Inside a dancing toy, one frame carries gearbox, legs and arm drive. From the crank's axis and the legs' middle plane (x across, y forward, z up), legs with Ø5.4 bores, 11.8 long, turn at (±31, 0), and stays with Ø4.1 bores at (±22, −11.5). The right leg's yoke reaches round the crank, its front face at y = 4. The Ø3 crank shaft passes through; Ø2 gear axles stand at (−1.0, 11.0), (−11.5, 10.6) and (−19.9, 5.3), with gears from y = 8.05 forward. An upright Ø20.1 motor, 15.1 over its flats, has its axis at x = −19.9, y = 17.75 and spans z = −31.4 to −6.4. Arm links 3 thick slide at x = ±17, and Ø6 shoulder hubs turn at y = 2.45, z = 24.5. Torso bosses end at y = 7.65 at (−7, 30), (25, 15), (14.5, −19) and (4, −24), and Ø2.4 torso dowels enter at (−7, 24) and (14.5, −25). The gearbox cover's screws pass at (11, 19), (−29.4, 15.5) and (−4.8, −30.6). A rear plate closes the linkage, seated at y = −7.25 and screwed on at (±31, 0) and (±31.5, 33). Ledges at x = ±32, z = 37.1 bring 35 N to each hip. 200,000 a year.

Gear centres and leg pivots must hold to each other, so they all belong on one piece: a 1.6 mm ABS plate, injection moulded, with the gears in front and the legs behind.

The hip posts are Ø5 at the tip and 13.3 mm long, and the rear plate is screwed to their ends. Held at both ends, a post sees 35 × 13.3/4 = 116 N·mm, about 9 MPa. Draft of 0.6° brings it to about 5.3 mm at the root, still free in the 5.4 mm bore. Ribs 3 mm high along both side edges stiffen the plate between ledges and hips.

The axles press into Ø4.4 bosses, and the crank runs in a plain 3.1 mm bore. A Ø26 ring round that bore keeps the moving yoke off the bearing. Ribs cradle the motor, guide the arm links and form half of each shoulder bearing. All of them point fore or aft, so the mould needs no slides.

The model, in CadQuery:

```python
"""Chassis. The origin is on the floor under the torso, with y forward and z up: the crank's axis is at z = 85, the legs' middle plane at y = -2.45."""

import math
import cadquery as cq

PLATE = 1.6  # thickness of this plate, and of the shoulder levers' arms
RIB = 1.2
DRAFT = 1  # degrees
PIN_DRAFT = 0.6
FIT = 0.1  # between pieces that lie in each other
PLAY = 0.25  # between pieces that move
LEAD_IN = 0.3
PILOT_D = 1.75
CLEAR_D = 2.5
BOSS_D = 4.4
SHOULDER_Z = 109.5
LEG_SLOT = (14, 54.5, -4.9)  # the torso's slot for each leg: from this x outward, up to this z, and from y = 0 back to this y, too narrow for a 5 mm finger; the legs run in its middle
CRANK_Z = 85
CRANK_HUB_D = 5
GUIDE_D = 26
SHAFT_D = 3
HIP_X = 31
LEG_Y = LEG_SLOT[2] / 2
LEG_DEEP = 8
LEG_HUB_L = 11.8
STAY_IN = 9
STAY_DOWN = 11.5
HIP_D = 5
STAY_POST_D = 3.7
END_PLAY = 0.15
LINK_X = 17
LINK_T = 3
HUB_D = 6
SADDLE_T = 2
SADDLE_H = 10
HUB_X = LINK_X + LINK_T / 2 + PLAY
JAW_W = 8
JAW_X = HUB_X + PLATE
SADDLE_X = JAW_X + JAW_W + PLAY
CHASSIS_Y = 3.6
LINKAGE_Y = -11.4
GEAR_FLOOR = CHASSIS_Y + PLATE
CHASSIS_TOP = 122
CHASSIS = [(-35.5, 51, 5), (8, 51, 5), (35.5, 70, 5), (35.5, CHASSIS_TOP, 2), (-35.5, CHASSIS_TOP, 2)]
GEARBOX_SCREWS = [(11, 104), (-29.4, 100.5), (-4.8, 54.4)]
CHASSIS_SCREWS = [(-7, 115), (25, 100), (14.5, 66), (4, 61)]
CHASSIS_DOWELS, DOWEL_D = [(x, z - 6) for x, z in CHASSIS_SCREWS[::2]], 2.4
WIRE_POSTS = (62, 98)  # z: they keep the motor's lead against the gearbox
EDGE_RIB_X, EDGE_RIB_Z, EDGE_RIB_H = 34.6, (72, 120), 3  # stiffen the chassis from the ledges to the hips
LINKAGE_SCREWS = [(s * x, z) for x, z in ((HIP_X, CRANK_Z), (31.5, 118)) for s in (1, -1)]
MODULE = 0.5
PINION_TEETH = 10
SECOND_TEETH = 30
THIRD_TEETH = 32
OUTPUT_TEETH = 34
THIRD_WAY, SECOND_WAY, CROWN_WAY = 95, 182, 212  # from each axle to the next, starting at the crank shaft
GEAR_Y = GEAR_FLOOR + 0.4  # every gear stands on this level
AXLE_D = 2
AXLE_Y = 3.4
OUTPUT_BORE = SHAFT_D + FIT
MOTOR_Y = 15.3
MOTOR_DROP = 11.7
PRESS = 0.03  # only holds the axles until the gearbox cover traps them
MOTOR_D = 20.1
MOTOR_FLATS = 15.1
MOTOR_L = 25


def sin(degrees):
    return math.sin(math.radians(degrees))


def cos(degrees):
    return math.cos(math.radians(degrees))


def tan(degrees):
    return math.tan(math.radians(degrees))


def polar(r, angle, centre=(0, 0)):
    return centre[0] + r * cos(angle), centre[1] + r * sin(angle)


def mesh_distance(teeth):
    return MODULE * (teeth + PINION_TEETH) / 2


THIRD_AT = polar(mesh_distance(OUTPUT_TEETH), THIRD_WAY, (0, CRANK_Z))
SECOND_AT = polar(mesh_distance(THIRD_TEETH), SECOND_WAY, THIRD_AT)
CROWN_AT = polar(mesh_distance(SECOND_TEETH), CROWN_WAY, SECOND_AT)
AXLES = [THIRD_AT, SECOND_AT, CROWN_AT]
MOTOR_X, MOTOR_Z = CROWN_AT[0], CROWN_AT[1] - MOTOR_DROP
STAY_POSTS = [(s * (HIP_X - STAY_IN), CRANK_Z - STAY_DOWN) for s in (1, -1)]


def outline(sketch, corners, grow=0.0):
    """A closed outline through corners (u, v, radius), moved outward by grow."""
    points = [cq.Vector(u, v) for u, v, _ in corners]
    for k, (point, (_, _, r)) in enumerate(zip(points, corners)):
        a = (points[k - 1] - point).normalized()
        b = (points[(k + 1) % len(points)] - point).normalized()
        half = a.getAngle(b) / 2
        centre = point + (a + b).normalized() * (r / math.sin(half))
        tangent = r / math.tan(half)
        start, middle, end = (
            centre + (p - centre).normalized() * (r + grow) for p in (point + a * tangent, point, point + b * tangent)
        )
        sketch = sketch.lineTo(start.x, start.y) if k else sketch.moveTo(start.x, start.y)
        sketch = sketch.threePointArc((middle.x, middle.y), (end.x, end.y))
    return sketch.close()


def pad(x, z, w, h, root, tip, draft=DRAFT):
    """A drafted rib, wall or pocket that is w by h at its tip."""
    grow = 2 * abs(tip - root) * tan(draft)
    return (
        cq.Workplane("XZ", origin=(x, root, z))
        .rect(w + grow, h + grow)
        .workplane(offset=root - tip)
        .rect(w, h)
        .loft(ruled=True)
    )


def post(x, z, d, root, tip, draft=PIN_DRAFT):
    """A drafted boss or cored hole that is d across at its tip."""
    length = abs(tip - root)
    plane = cq.Plane(origin=(x, root, z), xDir=(0.8, 0, 0.6), normal=(0, tip - root, 0))
    if not draft:
        return cq.Workplane(plane).circle(d / 2).extrude(length)
    cone = cq.Solid.makeCone(d / 2 + length * tan(draft), d / 2, length)
    return cq.Workplane(obj=cone.moved(cq.Location(plane)))


def hole(x, z, d, start, end):
    return post(x, z, d, start, end, 0)


def peg(x, z, d, root, tip, draft=PIN_DRAFT):
    """A post with a lead-in at its tip."""
    return post(x, z, d, root, tip, draft).faces("<Y").edges().chamfer(LEAD_IN)


def lead_in(x, z, d, mouth, way):
    """The chamfer at the mouth of a bore that runs this way (1 or -1) from there."""
    return post(x, z, d - 0.6, mouth, mouth + way * (LEAD_IN + 0.3), 45)


def bore(x, z, d, mouth, floor):
    """A cored hole that is d across at its mouth and narrows by its draft."""
    return post(x, z, d - 2 * abs(floor - mouth) * tan(PIN_DRAFT), mouth, floor)


HUB_END = LEG_Y - LEG_HUB_L / 2 - END_PLAY  # the rear plate's bosses keep legs and stays on their posts here
POST_TIP = HUB_END - RIB

flat, end, crest = MOTOR_Y - MOTOR_FLATS / 2, MOTOR_Z - MOTOR_L, LEG_Y + LEG_DEEP / 2 + PLAY

chassis = outline(cq.Workplane("XZ", origin=(0, CHASSIS_Y, 0)), CHASSIS, PLATE * tan(DRAFT))
chassis = outline(chassis.workplane(offset=-PLATE), CHASSIS).loft(ruled=True)

for x, z in LINKAGE_SCREWS:
    chassis = chassis.union(peg(x, z, HIP_D, CHASSIS_Y, POST_TIP))
for x, z in STAY_POSTS:
    chassis = chassis.union(peg(x, z, STAY_POST_D, CHASSIS_Y, LINKAGE_Y))

# Keeps the right leg's yoke in its plane, clear of the crank's bearing
guide_ring = peg(0, CRANK_Z, GUIDE_D, CHASSIS_Y, crest, DRAFT).cut(
    post(0, CRANK_Z, GUIDE_D - 2 * RIB - 0.1, crest, CHASSIS_Y, DRAFT)
)
chassis = (
    chassis.union(post(0, CRANK_Z, CRANK_HUB_D, CHASSIS_Y, crest, 30))
    .union(hole(0, CRANK_Z, CRANK_HUB_D, GEAR_FLOOR, GEAR_Y - FIT))
    .union(guide_ring)
)
for x, z in AXLES:
    chassis = chassis.union(hole(x, z, BOSS_D, AXLE_Y - RIB, GEAR_Y - FIT))

# A pair of ribs for each arm link, with a funnel at their tips
inner = LINK_T / 2 + FIT
for side in (1, -1):
    funnel = pad(side * LINK_X, CRANK_Z, 2 * inner, 80, LEG_Y, LEG_Y + 1, 35)
    for s in (1, -1):
        for z0, z1 in ((102.5, 105.5), (113.5, 117)):
            x = side * LINK_X + s * (inner + (RIB + 0.05) / 2)
            rib = pad(x, (z0 + z1) / 2, RIB - 0.05, z1 - z0, CHASSIS_Y, LEG_Y, PIN_DRAFT)
            chassis = chassis.union(rib.cut(funnel))

# Half of each shoulder hub's inner bearing, with a lead-in at its mouth
hubs = cq.Workplane("YZ", origin=(0, 0, SHOULDER_Z)).circle((HUB_D + PLAY) / 2).extrude(HIP_X + 1, both=True)
for side in (1, -1):
    saddle = pad(side * (SADDLE_X + SADDLE_T / 2), SHOULDER_Z, SADDLE_T, SADDLE_H, CHASSIS_Y, 0, PIN_DRAFT)
    mouth = pad(side * SADDLE_X, SHOULDER_Z, 4 * SADDLE_T, HUB_D - 0.4, 0, 1.4, 35)
    chassis = chassis.union(saddle.cut(hubs).cut(mouth))

# the motor's cradle
motor = cq.Workplane("XY", origin=(MOTOR_X, MOTOR_Y, MOTOR_Z))
motor_can = (
    motor.circle((MOTOR_D + FIT) / 2)
    .extrude(-MOTOR_L)
    .intersect(
        cq.Workplane("XY", origin=(MOTOR_X, MOTOR_Y, MOTOR_Z)).rect(MOTOR_D + FIT + 1, MOTOR_FLATS).extrude(-MOTOR_L)
    )
)
for z in (MOTOR_Z - 4, MOTOR_Z - 17):
    chassis = chassis.union(pad(MOTOR_X, z, MOTOR_D + 0.4, RIB, GEAR_FLOOR, MOTOR_Y - 4.5).cut(motor_can))
for z in (MOTOR_Z + RIB / 2 + FIT, end - RIB / 2 - FIT):
    chassis = chassis.union(pad(MOTOR_X, z, 10, RIB, GEAR_FLOOR, flat + 3, PIN_DRAFT))

for z in WIRE_POSTS:
    chassis = chassis.union(pad(-EDGE_RIB_X, z, RIB, 3, GEAR_FLOOR, MOTOR_Y + 1, PIN_DRAFT))
for side in (1, -1):
    z0, z1 = EDGE_RIB_Z
    chassis = chassis.union(
        pad(side * EDGE_RIB_X, (z0 + z1) / 2, RIB, z1 - z0, GEAR_FLOOR, GEAR_FLOOR + EDGE_RIB_H, PIN_DRAFT)
    )

chassis = chassis.cut(hole(0, CRANK_Z, OUTPUT_BORE, crest, GEAR_Y)).cut(
    lead_in(0, CRANK_Z, OUTPUT_BORE, GEAR_Y - FIT, -1)
)
for x, z in AXLES:
    chassis = chassis.cut(hole(x, z, AXLE_D - PRESS, AXLE_Y, GEAR_Y)).cut(lead_in(x, z, AXLE_D, GEAR_Y - FIT, -1))
for x, z in CHASSIS_DOWELS:
    chassis = chassis.cut(hole(x, z, DOWEL_D + PLAY, CHASSIS_Y, GEAR_FLOOR))
for x, z in LINKAGE_SCREWS:
    chassis = chassis.cut(bore(x, z, PILOT_D, POST_TIP, CHASSIS_Y))
for x, z in CHASSIS_SCREWS + GEARBOX_SCREWS:
    chassis = chassis.cut(hole(x, z, CLEAR_D, CHASSIS_Y, GEAR_FLOOR))

result = chassis
```
